One shaft drives two docking hooks at once, by a worm near each end. Positions are from its middle.
- Worms: 2.0 mm bore, from 30.5 to 38 mm on each side, of opposite hand; their wheels lie at 34.5. The worms must be set in angle at assembly, so that both hooks close together.
- Pinion: 2.0 mm bore, 6.1 to 9.1 mm to the right.
- Bearings: bronze bores of 2.00 mm, from 27.4 to 30.25 on each side; an acetal bore of 2.05 mm from 3 to 5.7 on the right.
- The shaft is threaded through the bearings before the worms go on.
- Torque: 0.017 N m at most, at 233 rpm. Each wheel pushes its worm along with 19 N, 2.3 mm off the axis, and away with 7 N; the two thrusts oppose each other.
- Need: 50 a year.

Flats or shoulders would fix the worms' angle too early and stop the shaft from passing its bearings. So it is a plain rod, and pinion and worms are bonded on with retaining compound. The worms can be turned until both hooks agree, then left to cure.

I take 303 stainless rod, face and chamfer it to 76 mm, flush with the worms' outer ends, and grind it to 1.97 mm. The same 0.03 mm suits both the bronze bores and the compound.

The worst section is at the bronze bearing's outer face, with the worm overhung. The thrust gives 19 × 2.3 = 44 N mm and the separating force 7 × 4.25 = 30 N mm. With the small sideways force, that bends the rod to about 100 MPa, which 303 carries. The thrusts cancel within the shaft, so it needs no thrust bearing.

The part in CadQuery (millimetres):

```python
"""Worm shaft. Pinion and worms slide on and are bonded with retaining compound, the worms flush with its ends."""

import cadquery as cq

LEAD_IN = 0.3  # chamfer on the rod's ends
FINE_PLAY = 0.03
WORM_L = 7.5
WORM_FROM = 30.5
WORM_BORE = 2  # in pinion, worms and bronze bearings

shaft = (
    cq.Workplane("XY")
    .circle((WORM_BORE - FINE_PLAY) / 2)
    .extrude(WORM_FROM + WORM_L, both=True)
    .faces("|Z")
    .edges()
    .chamfer(LEAD_IN)
)

result = shaft
```
